People stand at this side of a robot cell to watch, and some lean on it. The piece closes the front above the cabinet. Datum: the cell's middle (x) and the deck's top (z).

- It lies outside a frame of 30 mm slotted profile. Slots for M5 nuts run up the posts at x ±560, to z = 800, and along two rails at z −35 and 785.
- Clear span inside the frame: 1,090 × 790 mm.
- Outer edges of the frame: x ±575, top at z 800. The cabinet's own panel begins below z = −51.
- A robot head passes 20 mm behind the frame's outer face. A push of 200 N in the middle must not reach it.
- Clear view; no splinters if hit.
- 10 to 35 °C, on an aluminium frame.
- 10 a year.

A clear sheet that survives a knock without splinters means polycarbonate. At ten a year it is routed from flat sheet, with no frame or bends of its own.

The push sets the thickness. Pressed inwards, the pane bears on the frame all round, like a simply supported plate. With 8 mm the plate stiffness is about 116,000 N mm, and 200 N in the middle gives 0.0147 × 200 × 790² / 116,000 = 16 mm, inside the 20 mm. A 4 mm sheet would have an eighth of the bending stiffness.

The outline is 1,150 × 850 mm: flush with the frame at sides and top, and 1 mm above the cabinet's panel.

Eight screws hold it, three in each post and one in the middle of each rail. Their holes are 7 mm for M5. Polycarbonate grows more than aluminium, about 0.35 mm at the outer holes for 15 K, and the holes allow 1 mm each way. Large washers have to cover them.

The part in OpenSCAD (millimetres):

```openscad
// Front pane, drawn lying flat: y is the brief's height z, and the thickness runs from the frame toward the people.

$fn = 96;

PROFILE_SIZE = 30;
POST_X = 560;
POST_Z = [-870, 800];
TOP_Z = 785;
BASE_T = 18.2;  // ground on both faces
SHEET_T = 1.52;
PANE_HOLE = 7;
STIFF_PANE_T = 8;
DECK_UNDER = -BASE_T - SHEET_T;
DECK_RAIL_Z = DECK_UNDER - PROFILE_SIZE / 2;
OUTER_X = POST_X + PROFILE_SIZE / 2;
FRONT_PANE_Z = -50;
FRONT_PANE_SCREWS = [
    for (x = [-POST_X, POST_X], z = [DECK_RAIL_Z, 400, 750]) [x, z],
    [0, DECK_RAIL_Z],
    [0, TOP_Z]
];
eps = 0.01;

// A rectangle between limits, with rounded corners.
module rect(u, v, radius) {
    offset(r = radius)
        offset(delta = -radius)
            translate([u[0], v[0]])
                square([u[1] - u[0], v[1] - v[0]]);
}

// Round holes through a sheet of thickness t.
module holes(points, d, t) {
    for (p = points)
        translate([p[0], p[1], -eps])
            cylinder(d = d, h = t + 2 * eps);
}

difference() {
    linear_extrude(height = STIFF_PANE_T)
        rect([-OUTER_X, OUTER_X], [FRONT_PANE_Z, POST_Z[1]], 2);
    holes(FRONT_PANE_SCREWS, PANE_HOLE, STIFF_PANE_T);
}
```
